Under a cargo drone's hub, a hook swings in a round well through the floor. This part keeps the hook, and the wet that reaches it, away from the live 66.6 V busbars in the hub. Measured up from the floor plate's underside, the plate is 4 mm thick with a 200.4 mm hole. A 10 mm soft foam lid hangs above with its lower face at 76.5 mm, and must be pressed lightly all round. The lid moves down a little when the hook is loaded. The nearest busbar is a ring with an inner radius of 110 mm. The wall carries no load beyond an occasional knock from the hook, and 30 are needed a year.

A plain ring does this, so I saw it from 6061 tube, 200 mm outside with a 2 mm wall. A rolled sheet would need a seam that has to be sealed.

The tube drops into the plate's hole with 0.2 mm all round, enough for a film of adhesive, and stands flush with the plate's underside. That holds for a true 200 mm only: extruded tube of this size may come more than half a millimetre too large, and would then not enter the 200.4 mm hole. One length of 2.5 m makes the year's 30, so its girth is measured first, and the plates' holes are cut 0.4 mm larger than the diameter that gives. If the thin ring is a little oval, it is pressed round by hand as it goes in. Its outside stays 10 mm from the busbar ring.

It is 79 mm long, so its top edge sinks 2.5 mm into the foam. That leaves 7.5 mm of foam to give when the lid comes down under load. The bore of 196 mm is left clear for the hook. Black anodising suits the wet side.

The model, in build123d:

```python
"""Well guard. It lies along x: x = 0 is its lower end, flush with the floor plate's underside, and +x is up."""

from build123d import *

WELL_D = 200
WELL_WALL = 2
WELL_H = 79
Y = Vector(0, 1, 0)
DOWN = (Align.CENTER, Align.CENTER, Align.MAX)


def facing(at, way):
    """A place whose z points along way: a hole's mouth or a screw's seat."""
    return Plane(origin=at, z_dir=way).location


def holes(mouths, d, depth, lead_in=0):
    with Locations(*mouths):
        Cylinder(d / 2, depth, align=DOWN, mode=Mode.SUBTRACT)
        if lead_in:
            Cone(d / 2, d / 2 + lead_in, lead_in, align=DOWN, mode=Mode.SUBTRACT)


d = WELL_D
wall = WELL_WALL
length = WELL_H
cross_holes = ()
bore = None

with BuildPart() as piece:
    with BuildSketch(Plane.YZ):
        Circle(d / 2)
        Circle((bore or d - 2 * wall) / 2, mode=Mode.SUBTRACT)
    extrude(amount=length)
    for x, hole in cross_holes:
        holes([facing((x, d / 2, 0), Y)], hole, d)

result = piece.part
```
